The wrist housing of a welding robot is an aluminium casting, and its core leaves a hole that we must close. The hole is a slot with round ends, 38 mm long and 18 mm wide, in a flat cast face.

From the slot's middle, the face reaches at least 39 mm to each end along its line and 19 mm to each side. There is an M4 thread on the centre line, 28 mm to each side of the middle. The closure must keep out spatter and dust (IP54) and come off for a look inside. It carries no load, but it rides near the end of the arm, so keep it light. The robots are built at 400 a year.

A flat plate with two screws is enough here. I take 1.52 mm 5052 aluminium, which is light and doesn't rust where the coating gets chipped, cut it by laser and powder coat it.

It has the slot's own shape, 72 × 24 mm with round ends, so there are no corners to catch. It laps the slot by 3 mm along the sides and 17 mm at the ends, where the screws sit. Liquid gasket under the plate seals the narrow laps against the cast face.

The two 4.5 mm holes are 56 mm apart. Each keeps nearly 7 mm of metal toward the slot and about 6 mm toward the end of the plate.

The part in FreeCAD (millimetres):

```python
"""Slot plate.

The slot's middle lies at x = 739, y = -82, z = 0, and the slot runs along x. The plate lies on the cast face at y = -82, with its outside toward -y.
"""

import FreeCAD as App
import Part
from FreeCAD import Vector

CLEARANCE = 4.5  # M4
THIN = 1.52

GUSSET_FACE = 82
SLOT_PLATE = [(715, 0, 12), (763, 0, 12)]
SLOT_PLATE_SCREWS = [(711, 0), (767, 0)]


def outline(circles):
    """The face inside a band round two equal circles (u, v, r), side by side along x."""
    (u0, v, r), (u1, _, _) = circles
    y = -GUSSET_FACE
    a, b = Vector(u0, y, v - r), Vector(u1, y, v - r)
    c, d = Vector(u1, y, v + r), Vector(u0, y, v + r)
    return Part.Face(Part.Wire([
        Part.LineSegment(a, b).toShape(),
        Part.Arc(b, Vector(u1 + r, y, v), c).toShape(),
        Part.LineSegment(c, d).toShape(),
        Part.Arc(d, Vector(u0 - r, y, v), a).toShape(),
    ]))


plate = outline(SLOT_PLATE).extrude(Vector(0, -THIN, 0))

# Clearance holes
for u, v in SLOT_PLATE_SCREWS:
    hole = Part.makeCylinder(CLEARANCE / 2, THIN + 0.2, Vector(u, -GUSSET_FACE + 0.1, v), Vector(0, -1, 0))
    plate = plate.cut(hole)

result = plate
Part.show(result)
```
